Design the front shell of a wall-mounted breaker enclosure. Sizes in mm from the enclosure's centre on the wall: X across, Y up, Z outward.
- Tray behind: rim 262.8 × 320.8 at Z 52; posts 7.4 wide end there at (±115, ±66), for 3.5 screws with 6.6 heads.
- Device noses: rows at Y ±66, 45 high, nine to twelve modules of 18; shoulders at Z 63.6.
- Two doors, 237.4 × 115, centred at Y ±66, Z 86.6, outer edges tipped back 2.4°. From each door's centre: hinge holes 6.3 wide, 1.9 deep, 49.4 up, 3.4 back; corner ears to 19 back; side beads at ±45, 16.5 back, up to 1 high. 150 N per hinge.
- Tray's glands at both ends: X 0, ±59, ±97, Z 27.5. Upper ones stay covered until used.
- Terminal screws at Y ±151.5 reach about Z 77 with the thickest wires clamped.
- IP41 with the doors shut, glow wire 650 °C, finger access under each door; 60,000 a year.

The shell has to insulate, look clean and carry two hinges, so it is one injection moulding in ABS V0 with 2.4 mm walls. Its skirt overlaps the tray to within 0.5 mm of the wall.

Each door lies in a 238 × 115.8 mm recess with an arched sill and a finger scoop. The windows are 218 × 46 mm. Three 9 mm blanks at each end hang on 0.6 mm webs, so nine modules fit as moulded and twelve with all blanks out.

Hinge pins are 6 mm thick and reach 1.6 mm into the doors: 150 / (6 × 1.6) = 16 MPa. The core forms their undersides through the ear pockets, so no slides are needed, and only narrow slits remain behind the ears.

Screw wells of 7.5 mm take the heads, and their cupped feet find the posts. The underside is notched to bare the glands. The top has 1.8 mm tabs scored to 0.6 mm from inside, which keep drips out until one is broken away.

The model, in CadQuery:

```python
"""Cover."""

import cadquery as cq
from math import radians, sqrt, tan

SIDES = (-1, 1)
DRAFT, RIB_DRAFT, SHUT_DRAFT, STEP_DRAFT = 1, 0.5, 3, 5
WALL = 2.4
WEB = 0.6
GROOVE = 1
FIT, STEP = 0.3, 0.1  # play between mouldings, and the step where two parts of a mould meet
WIDTH, HEIGHT = 270, 328
END_DEPTH, BOW, BOW_SPREAD = 78, 11, 110
CORNER_R, EDGE_R, BLEND = 4, 2.5, 0.6
RIM_Z = 0.5  # the skirt stays clear of the wall
ROW_Y = 66
RECESS_W, RECESS_H, RECESS_Z = 238, 115.8, 70
PANEL_W, PANEL_H, PANEL_Z = 220, 54, 67
WINDOW_W, WINDOW_H = 218, 46  # DIN 43880: twelve modules of 18, noses 45 high
BLANK_W, BLANKS = 9, 3
SCOOP_R, SCOOP_FLAT, SCOOP_END_R, SCOOP_RISE = 8.5, 31, 17, 0.5
SILL_R, SILL_H = 170, 5.8  # the shut door rests on this arched step
SCREW_X, WELL_D, WELL_WALL, SCREW_HOLE = 115, 7.5, 1.5, 4  # ISO 7049: the head of an ST3.5 is 7 across at most
WELL_CUP = 1.5  # the foot of each well reaches so far over its post
POCKET_L, POCKET_W, POCKET_GAP = 25, 3.2, 1  # closed pockets for the doors' ears
BEAD_SEAT_L, BEAD_SEAT_T, BEAD_RAMP = 3.6, 1.2, 2.8  # a bead leaves its seat up a ramp
NOTCH_W, NOTCH_Z = 236, 49.5  # bares the knockouts on the underside
TAB_T, TAB_XS = 1.8, (32, 80, NOTCH_W / 2)  # break-out tabs over the upper knockouts, scored from inside
DOOR_W = RECESS_W - 2 * FIT
DOOR_Z, DOOR_TILT = 86.6, 2.4
EAR_Y = 45
EAR_Z = -19
FLANGE_Z = -8.5
PIVOT_Y = 49.4
PIVOT_Z = -3.4
PIN_D = 6
PIN_GRIP = 1.6
BEAD_Z = -16.5
BASE_DEPTH = 52
POST_D = 7.4
ROWS = [(0, side * ROW_Y) for side in (1, -1)]
DOOR_SEATS = [cq.Location((0, side * ROW_Y, DOOR_Z), (1, 0, 0), -side * DOOR_TILT) for side in (1, -1)]
QUADRANTS = [(a, b) for b in (1, -1) for a in SIDES]
COVER_SCREWS = [(a * SCREW_X, b * ROW_Y) for a, b in QUADRANTS]


def block(length, width, z_tip, z_root, draft=RIB_DRAFT, corner=0, edge=0):
    """A drafted block, length x width at z_tip, that widens toward z_root; its corners and its tip's edges may be rounded."""
    rise = abs(z_tip - z_root)
    grow = 2 * rise * tan(radians(draft))
    root = cq.Plane((0, 0, z_root), (1, 0, 0), (0, 0, z_tip - z_root))
    part = cq.Workplane(root).rect(length + grow, width + grow).extrude(rise, taper=draft)
    if corner:
        part = part.edges("not #Z").fillet(corner)
    if edge:
        part = part.faces(">Z" if z_tip > z_root else "<Z").edges().fillet(edge)
    return part


def peg(d, z_tip, z_root, draft=RIB_DRAFT):
    """A drafted round, d across at z_tip, that widens toward z_root."""
    rise = abs(z_tip - z_root)
    cone = cq.Solid.makeCone(d / 2 + rise * tan(radians(draft)), d / 2, rise, cq.Vector(0, 0, z_root), cq.Vector(0, 0, z_tip - z_root))
    return cq.Workplane(obj=cone)


def copies(part, points):
    """The part, repeated at each of the points."""
    return cq.Workplane("XY").pushPoints(points).eachpoint(lambda loc: part.val().moved(loc))


def on_cover(seat, y, z):
    """Where a point in the middle plane of a shut door lies on the cover."""
    return cq.Vector(*(seat * cq.Location((0, y, z))).toTuple()[0])


def scoop(grow):
    """The hollow for the finger, a roll with tapered ends."""
    end_r = SCOOP_END_R + grow
    flat, top = SCOOP_FLAT / 2, SCOOP_R + grow
    tip = flat + sqrt(end_r**2 - (SCOOP_END_R - SCOOP_R) ** 2)
    return (
        cq.Workplane("XY")
        .moveTo(-tip, 0)
        .radiusArc((-flat, top), end_r)
        .lineTo(flat, top)
        .radiusArc((tip, 0), end_r)
        .close()
        .revolve(360, (0, 0, 0), (1, 0, 0))
    )


def pocket_z(seat, end):
    """The floor of the pockets for a door's upper (1) or lower (-1) ears."""
    return on_cover(seat, end * EAR_Y, EAR_Z).z - POCKET_GAP


def recess(seat, inset, front):
    """The hollow for one door, about its middle, with a closed pocket in each corner."""
    def sunk_to(z, edge=0):
        grow = 2 * (inset - (RECESS_Z - z) * tan(radians(RIB_DRAFT)))
        return block(RECESS_W + grow, RECESS_H + grow, z - inset, front, corner=BLEND + FIT + inset, edge=edge)

    corner = block(2 * (POCKET_W + inset), 2 * (POCKET_L + inset), BASE_DEPTH + WALL, RECESS_Z + WALL)
    hollow = sunk_to(RECESS_Z, BLEND + inset)
    for a, b in QUADRANTS:
        place = corner.translate((a * RECESS_W / 2, b * RECESS_H / 2, 0))
        hollow = hollow.cut(place).union(sunk_to(pocket_z(seat, b)).intersect(place))
    return hollow


def cover_body(inset):
    """The cover as a solid, inset from its outer faces: 0 is its outside, WALL the room in it."""
    half, ends, crown, front = HEIGHT / 2, END_DEPTH - inset, END_DEPTH + BOW * 4 / 3 - inset, END_DEPTH + 2 * BOW
    bow = (
        cq.Workplane("YZ", origin=(-WIDTH, 0, 0))
        .moveTo(half, ends)
        .lineTo(half, 0)
        .lineTo(-half, 0)
        .lineTo(-half, ends)
        .bezier([(-BOW_SPREAD, crown), (BOW_SPREAD, crown), (half, ends)], includeCurrent=True)
        .close()
        .extrude(2 * WIDTH)
    )
    body = (
        cq.Workplane("XY", origin=(0, 0, RIM_Z))
        .rect(WIDTH - 2 * inset, HEIGHT - 2 * inset)
        .extrude(front, taper=DRAFT)
        .edges("not #Z")
        .fillet(CORNER_R - inset)
        .intersect(bow)
        .faces(">Z")
        .edges()
        .fillet(max(EDGE_R - inset, 1))
    )

    # Door recesses, each with a sill, a finger scoop and a sunk window panel
    sill = peg(2 * (SILL_R - inset), FLANGE_Z - inset, 2 * EAR_Z, DOOR_TILT + DRAFT).translate((0, SILL_H - SILL_R - RECESS_H / 2, 0))
    for (x, y), seat in zip(ROWS, DOOR_SEATS):
        hollow = recess(seat, inset, front).translate((x, y, 0))
        body = body.cut(hollow.cut(cq.Workplane(obj=sill.val().moved(seat))))
    face = max(body.faces("%EXTRUSION").vals(), key=lambda f: f.Area())
    body = body.newObject([edge for wire in face.innerWires() for edge in wire.Edges()]).fillet(BLEND)
    body = body.cut(copies(scoop(inset), [on_cover(seat, -RECESS_H / 2, SCOOP_RISE) for seat in DOOR_SEATS]))
    panel = block(PANEL_W + 2 * inset, PANEL_H + 2 * inset, PANEL_Z - inset, RECESS_Z + 1, STEP_DRAFT)
    return body.cut(copies(panel, ROWS))


def bead_seat(side, depth):
    """A shallow groove in a recess's side, about the bead that lies in it, which runs out backward by depth."""
    half = BEAD_SEAT_L / 2
    outline = [(0, half), (BEAD_SEAT_T, half), (BEAD_SEAT_T, -half / 2), (0, -half / 2 - BEAD_RAMP)]
    return (
        cq.Workplane("XY", origin=(0, 0, -depth))
        .polyline([(side * x, y) for x, y in outline[::-side]])
        .close()
        .extrude(depth + half, taper=RIB_DRAFT)
    )


def cover_reliefs():
    """What is formed from behind: the notch, the upper tabs, the undersides of the hinge pins and the seats of the beads."""
    tabs = (
        cq.Workplane("XY", origin=(0, HEIGHT / 2 - WALL, 0))
        .transformed(rotate=(DRAFT, 0, 0))
        .rect(NOTCH_W, 2 * (WALL - TAB_T))
        .extrude(NOTCH_Z)
        .pushPoints([(side * x, 0) for x in TAB_XS for side in SIDES])
        .polygon(4, 2 * (WALL - WEB))
        .extrude(NOTCH_Z)
    )
    reliefs = [tabs, block(NOTCH_W, 4 * WALL, NOTCH_Z, 0, SHUT_DRAFT).translate((0, -HEIGHT / 2, 0))]

    # Only slits are left in the pockets, behind the ears, and the 2.5 mm probe of IP3X passes none
    pin_tip, wall_x = DOOR_W / 2 - PIN_GRIP, RECESS_W / 2
    for seat in DOOR_SEATS:
        pivot = on_cover(seat, PIVOT_Y, PIVOT_Z)
        pin_root = wall_x + (pivot.z - RECESS_Z) * tan(radians(RIB_DRAFT))
        under_pin = block(pin_root - pin_tip + STEP / 2, PIN_D + STEP, pivot.z, pocket_z(seat, 1) - WALL)
        reliefs += [under_pin.translate((side * (pin_tip + pin_root) / 2, pivot.y, 0)) for side in SIDES]
        for side, end in QUADRANTS:
            bead = on_cover(seat, end * EAR_Y, BEAD_Z)
            groove = bead_seat(side, bead.z - pocket_z(seat, end) + WALL)
            reliefs.append(groove.translate((side * (wall_x - STEP), bead.y, bead.z)))
    return cq.Workplane("XY").newObject([relief.val() for relief in reliefs])


open_w, web_z = WINDOW_W - 2 * BLANKS * BLANK_W, PANEL_Z - WALL + WEB
wells = copies(peg(WELL_D + 2 * WELL_WALL, BASE_DEPTH - WELL_CUP, RECESS_Z), COVER_SCREWS)
cover = cover_body(0).cut(cover_body(WALL).cut(wells))

# Device windows, with half-module blanks on thin webs at both ends
blank = block(BLANK_W - GROOVE - FIT, WINDOW_H - 2 * GROOVE - FIT, PANEL_Z, web_z, STEP_DRAFT)
blank_places = [(side * ((open_w - GROOVE) / 2 + (i + 0.5) * BLANK_W), y) for _, y in ROWS for side in SIDES for i in range(BLANKS)]
cover = (
    cover.cut(copies(block(WINDOW_W, WINDOW_H, web_z, PANEL_Z + 1, STEP_DRAFT), ROWS))
    .union(copies(blank, blank_places))
    .cut(copies(block(open_w, WINDOW_H, web_z - 2 * WEB, PANEL_Z + 1), ROWS))
)

# Screw wells, whose cupped feet find the posts of the base
cover = (
    cover.cut(copies(peg(WELL_D, BASE_DEPTH + WALL, RECESS_Z + BLEND), COVER_SCREWS))
    .cut(copies(peg(SCREW_HOLE, BASE_DEPTH, BASE_DEPTH + WALL), COVER_SCREWS))
    .cut(copies(peg(POST_D + FIT, BASE_DEPTH, BASE_DEPTH - WELL_CUP, 2 * STEP_DRAFT), COVER_SCREWS))
)

# Cable ways, bead seats and hinge pins
cover = cover.cut(cover_reliefs())
pin = (
    cq.Workplane("YZ", origin=(DOOR_W / 2 - PIN_GRIP, 0, 0))
    .circle(PIN_D / 2)
    .extrude(PIN_GRIP + WALL)
    .mirror("YZ", (0, 0, 0), union=True)
)
cover = cover.union(copies(pin, [on_cover(seat, PIVOT_Y, PIVOT_Z) for seat in DOOR_SEATS]))

result = cover
```
